Each of the two legs of a log lifter's outrigger swings on a fixed 30 mm shaft, and needs a hub for a plain bush of 35 mm outside diameter and 30 mm length. From the face of the machine's frame, the leg is a 10 mm plate between 19 and 29 mm out, and a collar on the shaft begins at 32.5. The hubs of the left and right legs share the shaft, 376 mm apart, so their bores must line up. The shaft also brings grease to the middle of each bush. With the foot pressed down, a hub takes 32 kN across the shaft; it swings slowly through 107 degrees. It works close to the ground in mud, and 200 are needed a year.

The bush sets the length: 30 mm, so that it is held over its whole length and presses 32 kN / (30 × 30) = 36 MPa on the shaft, which suits slow-turning bronze. I place the hub from 2 to 32 mm off the frame. That leaves 2 mm of running room inside and 0.5 mm to the collar. It then stands 17 mm inside the leg and 3 mm outside, so both sides can be welded.

Outside it is 45 mm, a 5 mm wall round the bush. I turn it from S355 tube, which leaves little to bore and welds well to the leg.

Welding pulls the bore out of round and out of line, and a reamer would only follow it. A bore turned to 35 mm would leave no metal to put this right, so I turn it to 33 mm before welding. Afterwards one boring bar through both hubs, in a single setting, opens them to 35 H7. Chamfers of 0.5 mm on all edges help the bush start straight. Only the outer ones are turned before welding. Those of the bore are cut last, as boring takes 1 mm a side and would remove them.

The part in CadQuery (millimetres):

```python
"""Leg boss, as turned for welding. Z is its axis, and z = 0 is its inner end, 2 mm off the frame's face."""

import cadquery as cq

BUSH_D = 35
BUSH_L = 30
BOSS_D = 45

outer = BOSS_D
bore = BUSH_D - 2  # leaves 1 mm a side; both hubs are bored in line to 35 H7 after welding, then chamfered
length = BUSH_L
c = 0.5

result = (
    cq.Workplane("XY")
    .circle(outer / 2)
    .extrude(length)
    .edges("%CIRCLE")
    .chamfer(c)
    .faces(">Z")
    .workplane()
    .hole(bore)
)
```
